- Bridges two hoist chains and ties them to a lifting carriage.
- Datum: the first chain's centreline; X runs across the chains, Z along them, Z = 0 at mid height.
- Chains at X 0 and 70 mm. A toothed comb, 15 mm wide and 135 mm long, engages each. The combs' backs lie 20.5 mm from the chains' pitch line, and this part carries them.
- The carriage offers six M10 threads at X -30, 35 and 99, Z ±50 mm, in a painted face. Sleeves 20 mm across and 31 mm long keep the distance, so that the chains are not squeezed.
- Room: the carriage's plate at X -55, fixed framing at X 125 mm.
- Load along Z: 10 kN at the drive's peak, possibly all on one chain.
- Oily and dusty. 40 a year.

Each chain must be held between screws on both sides, or its comb would tilt the plate. That gives one plate over both chains, with the six screws in three columns and a comb in each gap.

The plate is 163 x 150 x 15 mm, laser-cut from S235 so that combs and sleeves can be welded on. In height it passes the 135 mm combs by 7.5 mm at each end, which leaves room for the weld. In width it runs from X -47 to 116 mm, 8 mm clear of the carriage plate and 9 mm clear of the framing. The screw holes are 11 mm.

The load passes by friction under the sleeves. Six M10 screws at about 25 kN each, with a friction of 0.1 for oily steel, hold 15 kN against 10 kN if both chains pull alike. With all of it on one chain, 35 mm beside the middle of the screws, the worst screw carries 2.45 kN of the 2.5 kN that it can hold. That is too close for a hoist, so the screws must be of class 10.9, tightened to about 36 kN, which hold 3.6 kN each. The finish is blackened, because paint under the joint would settle. For the same reason the carriage's paint must be masked or taken off where the six sleeves stand.

CAD program (CadQuery, mm):

```python
"""Anchor clamp. The origin lies at the brief's X 75, midway through the plate's thickness; Y is the brief's Z."""

import cadquery as cq

CLEAR = {4: 4.5, 5: 5.5, 6: 6.6, 8: 9, 10: 11, 12: 13.5, 16: 17.5, 20: 22}  # ISO 273 clearance holes
TRACK_X = 1250
CARRIAGE_OUT = 1290
CLAMP_THICK = 15
ANCHOR_SCREWS = [(x, z) for x in (1145, 1210, 1274) for z in (-50, 50)]

x0 = ANCHOR_SCREWS[0][0] - 17 - TRACK_X
x1 = CARRIAGE_OUT + 1 - TRACK_X

result = (
    cq.Workplane("XY")
    .box(x1 - x0, 150, CLAMP_THICK)
    .translate(((x0 + x1) / 2, 0, 0))
    .edges("|Z")
    .fillet(6)
    # Through holes along Z
    .copyWorkplane(cq.Workplane("XY", origin=(0, 0, CLAMP_THICK / 2)))
    .pushPoints([(x - TRACK_X, z) for x, z in ANCHOR_SCREWS])
    .hole(CLEAR[10])
)
```
